Background: the rear of a wheeled robot rests on two swivel casters, with the battery directly above them. One part joins casters, battery and frame. 100 a year.

Positions are from the robot's centre line and from the drive axle ahead.
- Casters: swivel axes 188 mm either side, 420 mm back; four M8 holes each, 80 mm across by 105 mm along; 55 mm trail.
- Caster load: 250 N each on a ramp, 750 N over a sill, in any swivel direction.
- Frame: two rails 30 mm wide, centred 182 mm either side, from 265 to 510 mm back, lie on top and are welded down.
- Battery: 14 kg, 320 mm wide, slides in from the rear along the top face. It has four M6 threads in its base, 180 by 140 mm apart, centred 403 mm back.
- Room: side walls 486 mm apart, tail wall 530 mm back, inside corners of radius 18 mm.

The casters sit almost under the rails, so the plate bends mainly when a caster stands sideways. Then 750 N acts 55 mm outside the swivel, and the caster pushes up at the outer bolts with about 750/2 + 750 x 55/80 = 890 N. They lie 31 mm beyond the rail's edge. Spread at 45 degrees from the two bolts, that bends a section 2 x 62 = 124 mm wide and 8 mm thick, which gives about 21 MPa, so a flat plate is enough and needs no ribs.

I laser-cut it from 8 mm 6061-T6, which welds to the rails, at 480 x 220 mm with 16 mm corners to clear the walls.

The inner caster bolts, 148 mm from the centre line, lie under the battery's path. Their holes are therefore countersunk from above, so the battery slides over flush heads, and the outer four are made alike. The 8 mm thickness takes the whole M8 countersink and leaves a straight bore below it. Four 6.6 mm holes let the battery be screwed down from below.

The model, in OpenSCAD:

```openscad
// Tail plate. Carries the casters and the battery, which slides over the sunk heads of the caster bolts.
//
// The origin lies on the floor under the middle of the drive axle, and +y points to the rear.

$fn = 96;

SIDES = [1, -1];  // left, right
CLEAR = [[3, 3.4], [4, 4.5], [5, 5.5], [6, 6.6], [8, 9], [10, 11]];
SUNK = 2.24;  // ISO 10642 head, in diameters
CASTER_X = 188;
CASTER_Y = 420;
CASTER_H = 252;
CASTER_HOLES = [80, 105];
SKIN = 2;
TAIL_R = 18;
PLATE = 8;
TAIL_PLATE_Z = CASTER_H + PLATE;
TAIL_PLATE_Y = [305, 525];
TAIL_PLATE_HALF = 240;
BATTERY_Y = 403;
BATTERY_HOLES = [180, 140];
eps = 0.1;

module corners_of(size) {
    for (i = SIDES, j = SIDES)
        translate([i * size[0] / 2, j * size[1] / 2, 0])
            children();
}

// A block with round vertical edges.
module block(xs, ys, zs, r) {
    translate([xs[0], ys[0], zs[0]])
        linear_extrude(zs[1] - zs[0])
            translate([r, r])
                offset(r = r)
                    square([xs[1] - xs[0] - 2 * r, ys[1] - ys[0] - 2 * r]);
}

// A hole along -z, from the origin to depth.
module drill(d, depth) {
    translate([0, 0, -depth - eps])
        cylinder(d = d, h = depth + 2 * eps);
}

module countersink(d, depth, over = 1) {
    rim = SUNK * d / 2;
    bore = lookup(d, CLEAR) / 2;
    rotate_extrude()
        polygon([
            [0, over],
            [rim + over, over],
            [bore, bore - rim],
            [bore, -depth - eps],
            [0, -depth - eps]
        ]);
}

difference() {
    block([-TAIL_PLATE_HALF, TAIL_PLATE_HALF], TAIL_PLATE_Y, [CASTER_H, TAIL_PLATE_Z], TAIL_R - SKIN);

    // Caster bolts
    for (s = SIDES)
        translate([s * CASTER_X, CASTER_Y, TAIL_PLATE_Z])
            corners_of(CASTER_HOLES)
                countersink(8, PLATE);

    // Battery screws
    translate([0, BATTERY_Y, TAIL_PLATE_Z])
        corners_of(BATTERY_HOLES)
            drill(lookup(6, CLEAR), PLATE);
}
```
